The shoulder of a toy robot's white ABS arm ends in an open well with a sharp push nut in it, which has to be covered for good once the arm is on. The well is 15.8 mm across at its mouth, with a flat 7.3 mm from its axis on the side away from the elbow; wall and flat lean in by 0.55 degrees toward the bottom. Round its mouth lies a sunk floor 19.2 mm across and 0.6 deep; take that floor as datum. A 4 mm rod ends 1.1 mm below it, and the nut, 9 mm across, lies 3 to 3.9 mm below. At the elbow the arm has a ribbed disc, 17.2 mm across and 1.2 proud of the arm, its ribs square to the upper arm; the cover should match it. A child's pull of 50 N must not bring it off. 120,000 a year.

A disc with a hollow skirt covers the nut and gives the joint some area. It is moulded in white ABS, to match the arm and so that solvent cement fuses the two.

The skirt goes 3.6 mm into the well with 0.05 mm of gap all round, thin enough for cement. That is about 170 mm² of joint, and 50 N puts only 0.3 MPa on it. Its walls are about 1.2 mm, so the opening inside passes round nut and rod.

The skirt copies the well's flat. The cap therefore enters one way only, and its ribs come out parallel to those at the elbow without a jig.

The disc is 17.2 mm across and 1.8 thick. It lies on the sunk floor and stands 1.2 mm proud, with sides that lean 8 degrees, so fingers find little to pull on. The ribs are in one mould half and the skirt in the other, with no slides. A 3.8 mm hole in the middle is decoration.

The model, in CadQuery:

```python
"""Shoulder cap. Origin in the face that lies on the arm; x points out of the arm, z away from the elbow."""

import math
import cadquery as cq

DRAFT = 0.75  # degrees
PIN_DRAFT = 0.55  # on the skirt's outside, as in the well
PLAY = 0.2
DISC_D = 17.2
DISC_PROUD = 1.2
DISC_RIBS = 8
DISC_PITCH = 2.1
DISC_HOLE = 3.8
WELL_D, WELL_FLAT, CAP_SKIRT = 15.8, 7.3, 3.6  # the upper disc is a cap over the rod's push nut
CHANNEL_DEEP = 0.6
DISC_THICK = CHANNEL_DEEP + DISC_PROUD


def tan(degrees):
    return math.tan(math.radians(degrees))


def ribbed_disc():
    disc = (
        cq.Workplane("XY")
        .polyline(
            [
                (0, 0),
                (DISC_THICK, 0),
                (DISC_THICK, DISC_D / 2 - DISC_THICK * tan(8)),
                (0, DISC_D / 2),
            ]
        )
        .close()
        .revolve(360, (0, 0, 0), (1, 0, 0))
    )
    profile = (
        cq.Sketch()
        .rarray(1, DISC_PITCH, 1, DISC_RIBS)
        .polygon([(-0.6, 0), (0.1, -0.85), (0.1, 0.85), (-0.6, 0)])
    )
    grooves = (
        cq.Workplane("XZ", origin=(DISC_THICK, 0, 0))
        .placeSketch(profile)
        .extrude(DISC_D / 2, both=True)
    )
    return disc.cut(grooves)


def well_outline(x, grow=0):
    """The well in the shoulder; a flat at its top clocks the cap."""
    r, flat = WELL_D / 2 + grow, WELL_FLAT + grow
    half = math.sqrt(r**2 - flat**2)
    return (
        cq.Workplane("YZ", origin=(x, 0, 0))
        .moveTo(half, flat)
        .threePointArc((0, -r), (-half, flat))
        .close()
        .val()
    )


def well_plug(start, end, grow, draft):
    """A solid with the well's outline from x = start to x = end; it narrows by the draft."""
    narrower = grow - abs(end - start) * tan(draft)
    return cq.Workplane(
        obj=cq.Solid.makeLoft([well_outline(start, grow), well_outline(end, narrower)], True)
    )


skirt = well_plug(0, -CAP_SKIRT, -PLAY / 4, PIN_DRAFT).faces("<X").edges().chamfer(0.3)
hollow = well_plug(-CAP_SKIRT, 0, -1.2, DRAFT)
bore = cq.Workplane("YZ").circle(DISC_HOLE / 2).extrude(DISC_THICK)

result = ribbed_disc().union(skirt).cut(hollow).cut(bore)
```
